This roof closes a hollow side case of an air shower and lets clean air in from a flat duct beside it. From the cabin face, mid-length and the top, the walls' inner faces are 224 mm back and 749 to each side; the back wall's seam, 2 thick, reaches forward to 205 at mid-length, and the end walls turn in along the front to ±682; the duct lies against the front down to 100, with three openings 240 × 55 centred 54 down at −495, −135 and 135 that pass 0.16 m³/s, and M6 bolts level with them at −635, −355, 400 and 620. Below it, between uprights at ±651, wall panels seat 12 back, with M4 screws 135 down at −600, −200, 200, 360 and 600 and a gasket from 139 to 148, while a cable socket for a 33 × 11 cut-out at 500 and an M5 earth stud at 425 sit 111 down, above a ceiling at 120; M10 eye bolts lift the case 120 back at ±700, by weld nuts on 3 mm steel channels that are welded under the roof from front to back and lead the pull into the walls, and we build 250 a year.

The front has to meet two things at different depths, the duct in the cabin face and the panels 12 mm behind it. So the sheet turns down 100 mm as an apron against the duct, steps back 12 mm, and goes on to 150 mm as the panels' upper rail. That is 2 mm past the gasket. The rail stops short of the uprights, while the apron above runs on over them.

The three ports match the duct's. Together they pass the air at 0.16 / (3 × 0.240 × 0.055) = 4 m/s. Socket and earth stud go into the rail just under the duct, where the ceiling hides them.

I take 1 mm DC01, laser cut and folded, with 20 mm flanges to weld to the back and end walls. The roof has two 12 mm holes for the eye bolts. The five 6 mm holes for the panels' rivet nuts are drilled through a template after welding, which could have moved them. Powder coating comes last, with the earth stud and a spot of 16 mm round it masked, so that the earth lug meets bare metal.

The part in FreeCAD (millimetres):

```python
"""Case cap. Roof of a side case, lying on its back: x runs back from the cabin face, z down from the top,
and y against the length of the case, so places along it change their sign. Its apron has the ports to the top case and ends in the head rail."""

import math

import FreeCAD as App
import Part
from FreeCAD import Vector

WIDTH, DEPTH, HEIGHT = 1240, 1500, 2100
AISLE = 790
CASE, HALF = (WIDTH - AISLE) / 2, DEPTH / 2
SKIN_R = 2.5  # inside the upright folds of the cases
LINTEL = 2000
CEILING = 1980
T, TAB = 1.0, 20  # sheet of the cases and the lining, and its welding flanges
PLAY = 0.2  # between sheet edges that meet; sealed with silicone
FRAME_D = 70
REBATE = 12
POST = 30
SILL = 30
WALL_V = HALF - FRAME_D
POST_V = WALL_V + T
OPEN_V = POST_V - POST
HIGH_JOINT, JOINT = 1647, 5
BAY_JOINT = 280
HEAD_Z = CEILING - SILL
PORTS, PORT_SIZE, PORT_Z = (-495, -135, 135), (240, 55), (LINTEL + HEIGHT) / 2 - 4
WINDOW_R = 5
TOP_BOLTS = (-635, -355, 400, 620)
LIFT_U = 120
LIFT_V = 700
PANEL_V, EDGE = WALL_V - 2, 12
UPPER_PANEL = (-PANEL_V, BAY_JOINT - JOINT / 2, HIGH_JOINT + JOINT / 2, CEILING - 3)
SCREW_V, BAY_SCREW_V = (-600, -200, 200, 600), (360, 600)
UPPER_SCREW_V = SCREW_V[:3]
HEAD_SCREWS = [(v, UPPER_PANEL[3] - EDGE) for v in UPPER_SCREW_V + BAY_SCREW_V]
RIVET_HOLE = 6
EARTH_STUD = 5
CROSS_Z = 1989
SOCKET_V = 500
BOND_V = 425
LOOM_CUTOUT = (33, 11)
CLEAR = {3: 3.4, 4: 4.5, 5: 5.5, 6: 6.6, 8: 9, 10: 12}
X, Y, Z = Vector(1, 0, 0), Vector(0, 1, 0), Vector(0, 0, 1)


def outline(corners):
    """A closed face through the corners, which are (point, radius)."""
    bends = []
    for k, (p, r) in enumerate(corners):
        a = (corners[k - 1][0] - p).normalize()
        b = (corners[(k + 1) % len(corners)][0] - p).normalize()
        half = a.getAngle(b) / 2
        reach = r / math.tan(half)
        middle = p + (a + b).normalize() * (r / math.sin(half) - r)
        bends.append((p + a * reach, middle, p + b * reach, r))
    edges = []
    for k, (start, middle, end, r) in enumerate(bends):
        edges.append(Part.LineSegment(bends[k - 1][2], start).toShape())
        if r:
            edges.append(Part.Arc(start, middle, end).toShape())
    return Part.Face(Part.Wire(edges))


def folded(points, a, b, t=T):
    """A folded sheet from a to b. Its section has x to the right of the way and y up.
    One face runs through the points, the metal lies to its left. Inside radii are t."""
    near = [Vector(*p) for p in points]
    sides = [Z.cross((q - p).normalize()) for p, q in zip(near, near[1:])]
    left, right = [], []
    for p, m, n in zip(near, [sides[0]] + sides, sides + [sides[-1]]):
        turn = m.cross(n).z
        if turn > 0:
            near_r, far_r = 2 * t, t
        elif turn < 0:
            near_r, far_r = t, 2 * t
        else:
            near_r, far_r = 0, 0
        right.append((p, near_r))
        left.append((p + (m + n) * (t / (1 + m.dot(n))), far_r))
    section = outline(right + left[::-1])
    along = (b - a).normalize()
    section.Placement = App.Placement(b, App.Rotation(along.cross(Z), Z, along * -1))
    return section.extrude(a - b)


def block(xs, ys, zs):
    """A box between the limits."""
    size = [abs(b - a) for a, b in (xs, ys, zs)]
    return Part.makeBox(*size, Vector(min(xs), min(ys), min(zs)))


def holes(d, points, way=Z, reach=5):
    """Holes along the way, reaching so far to each side of their points."""
    return [Part.makeCylinder(d / 2, 2 * reach, Vector(*p) - way * reach, way) for p in points]


def window(v, z, size, u=0, radius=WINDOW_R):
    """A cut-out through the upright sheet at the place."""
    dv, dz = size[0] / 2, size[1] / 2
    corners = [(v - dv, z - dz), (v + dv, z - dz), (v + dv, z + dz), (v - dv, z + dz)]
    return outline([(Vector(u - 3, y, h), radius) for y, h in corners]).extrude(X * 6)


def flange(a, b, height, t=T):
    """A flange folded up from a plate on z = 0. Its outer face runs from a to b, with the plate on the left."""
    return folded([(-3 * t, 0), (0, 0), (0, height)], Vector(*a), Vector(*b), t)


def shelf(front, ears):
    """A plate across a side case from u = front, with flanges to the skins, a slot for their seam, and from v = ears a tongue to each return.
    The reliefs in its corners are welded shut, so no air leaks out of the case."""
    back, end, bend, seam = CASE - T, HALF - T, SKIN_R, T + SKIN_R
    plate = block((front, back - bend), (bend - end, end - bend), (0, T))
    plate = plate.cut(block((CASE - TAB - PLAY, CASE), (-T - PLAY, T + PLAY), (-T, 2 * T)))
    parts = [block((T + PLAY, front), (s * ears, s * (end - bend)), (0, T)) for s in (1, -1)]
    parts += [
        flange((back, bend - end), (back, -seam), TAB),
        flange((back, seam), (back, end - bend), TAB),
        flange((back - bend, end), (T + bend, end), TAB),
        flange((T + bend, -end), (back - bend, -end), TAB),
    ]
    return plate.multiFuse(parts).removeSplitter()


apron = HEIGHT - LINTEL
apron_v = WALL_V + 2 * T - PLAY
p = shelf(T + SKIN_R, WALL_V + 3 * T)
section = [(REBATE, HEIGHT - HEAD_Z), (REBATE, apron), (0, apron), (0, 0), (4 * T, 0)]
p = p.fuse(folded(section, Y * -apron_v, Y * apron_v)).removeSplitter()

cuts = []
for s in (1, -1):
    cuts.append(block((REBATE - 2 * T, 2 * REBATE), (s * (OPEN_V - PLAY), s * HALF), (apron - 2 * T, HEIGHT - HEAD_Z + T)))
for v in PORTS:
    cuts.append(window(-v, HEIGHT - PORT_Z, PORT_SIZE))
cuts += holes(CLEAR[6], [(0, -v, HEIGHT - PORT_Z) for v in TOP_BOLTS], X)
cuts += holes(RIVET_HOLE, [(REBATE, -v, HEIGHT - z) for v, z in HEAD_SCREWS], X)
cuts.append(window(-SOCKET_V, HEIGHT - CROSS_Z, LOOM_CUTOUT, REBATE, 0.5))
cuts += holes(EARTH_STUD, [(REBATE, -BOND_V, HEIGHT - CROSS_Z)], X)
cuts += holes(CLEAR[10], [(LIFT_U, -LIFT_V), (LIFT_U, LIFT_V)])

result = p.cut(cuts).removeSplitter()
Part.show(result)
```
